Three silicone hoses, 4 mm outside and 2.5 mm inside, connect to the valve block of a pipette controller. Each needs a fitting that turns the air through 90°, so that the hose runs parallel to the block's face. The hoses leave in different directions, and we want one fitting for all three.

The block is acetal. Taking the socket's face as datum, each socket is a 3.2 mm bore, 3.3 mm deep, with a 1.2 mm airway in its floor, 0.9 mm off centre. The housing leaves 5 mm above the face.

The fitting carries 0.4 L/min of air at up to 30 kPa, pressure or suction. It must stay tight for good, because a leak on the pipette's side lets the pipette drip. Hoses are pushed on by hand at the bench, and nobody services the joint later. With three in each controller, we need 60,000 a year.

A permanent, airtight joint to an acetal block suggests welding, and that needs the same plastic, so the elbow is moulded in acetal. Its plug is round and can be welded at any angle; one part therefore serves all three hoses.

The plug is 3.45 mm across for the first 1 mm. That is 0.25 mm more than the socket, and ultrasound melts this interference into a seal. Beyond it the plug is 3.1 mm across. This end centres the elbow before welding and keeps melt out of the airway. It stops 0.5 mm short of the socket's floor, so air reaches the off-centre port.

The hose stretches from 2.5 mm over a 3.2 mm barb and stops at a 3.8 mm shoulder. The body rises 4.4 mm above the block, inside the 5 mm available, with a flat top for the welding horn.

One pin from each leg forms the airway, and the mould halves form the barb.

CAD program (CadQuery, mm):

```python
"""Hose elbow.

The origin is where the axes of the two legs cross, 2.2 mm above the socket's face; +Z points away from the block.
PORT_FLOOR and PORT_MOUTH are the distances of the socket's floor and face from the valve's axis, inside the block.
"""

import cadquery as cq

BARB = 5
AIRWAY = 1.1
AIRWAY_END = 0.8
SHEAR, SHEAR_LONG = 0.25, 1  # interference and travel of the ultrasonic welds
PORT_FLOOR, PORT_MOUTH, PLUG, HOSE_ELBOW, HOSE_REACH = 4, 7.3, 3.2, 4.4, 9.5


def turned(outline, plane="XZ"):
    """A body of revolution from (radius, place along the axis), about the plane's y axis."""
    return cq.Workplane(plane).polyline(outline).close().revolve(360, (0, 0, 0), (0, 1, 0))


def barb(plane, root, tip):
    """Spigot for hose 4 x 2.5."""
    return turned([(0, root), (2, root), (1.9, tip - BARB), (1.42, tip - BARB), (1.42, tip - 2.5), (1.6, tip - 2.5), (1.42, tip), (0, tip)], plane)


def airway(plane, root, tip):
    return turned([(0, root), (AIRWAY / 2 - 0.05, root), (AIRWAY / 2 + 0.05, tip), (0, tip)], plane)


def plug_passage():
    return airway("XZ", AIRWAY_END, -(HOSE_ELBOW / 2 + PORT_MOUTH - PORT_FLOOR))


r, weld, pilot_r = HOSE_ELBOW / 2, (PLUG + SHEAR) / 2, PLUG / 2 - 0.05  # shear joint: the plug's end locates it and keeps the melt from the airway
end = r + PORT_MOUTH - PORT_FLOOR - 0.5
elbow = (
    turned([(0, r), (r, r), (r, -r), (weld, -r), (weld, -r - SHEAR_LONG), (pilot_r, -r - SHEAR_LONG - 0.2), (pilot_r, 0.4 - end),
            (pilot_r - 0.2, -end), (0, -end)])
    .union(barb("YX", 0, HOSE_REACH))
    .cut(plug_passage())
    .cut(airway("YX", 0, HOSE_REACH))
)

result = elbow
```
